- Job: hold 14 magnets at their pitch on a steel plate while the adhesive cures, and afterwards.
- Magnets: 35 × 9 × 3, poles alternating, so neighbours pull towards each other. Pitch 12, the first and last centred 78 from the section's middle, which is the datum.
- Steel plate: 167.6 long, 60 wide, with M4 button heads 7.6 across centred 25.5 each side of the middle line.
- A thin protective band lies on the magnets' top faces and must rest on them alone. Its long edges fold down outside the part, 41.6 apart inside, and end 0.3 above the plate.
- Another section follows 0.4 beyond one plate end, left or right, and must not be touched.
- The part must not lead flux from one magnet to the next.
- Quantity: 800 a year.

Steel would short the flux between neighbouring poles, so this is an aluminium ladder, laser cut from 2 mm 5052 sheet. At 2 thick it stays 1 below the magnets' tops, and the band above touches only magnets.

Each window is 9.25 × 35.25. That gives a magnet 0.25 of play, enough to drop it in by hand, and still fixes the pitch. Bars 2.75 wide remain between windows.

The ladder is as long as its plate, 167.6, which leaves end bars only 1.2 wide. They are the delicate spot until the part is bonded down.

At 41 wide it has side rails of 2.9 and stays 1.2 inside the screw heads. The band's folds come down between the two and set the limit: they clear the ladder by 0.3 on each side.

The part in FreeCAD (millimetres):

```python
"""Magnet spacer. A non-magnetic ladder that keeps the magnets at their pitch."""

import FreeCAD as App
import Part
from FreeCAD import Vector

SHEET = 2

POLE = 12
POLES = 14
MAGNET_W = 9
STACK = 35
IRON_L = POLE * POLES
BUTT_GAP = 0.4
POLE_XS = [(i - (POLES - 1) / 2) * POLE for i in range(POLES)]
SPACER_W, MAGNET_PLAY = 41, 0.25

length = IRON_L - BUTT_GAP
window_w = MAGNET_W + MAGNET_PLAY
window_l = STACK + MAGNET_PLAY

spacer = Part.makeBox(length, SPACER_W, SHEET, Vector(-length / 2, -SPACER_W / 2, 0))
windows = [
    Part.makeBox(window_w, window_l, SHEET + 2, Vector(x - window_w / 2, -window_l / 2, -1))
    for x in POLE_XS
]

result = spacer.cut(windows)
Part.show(result)
```
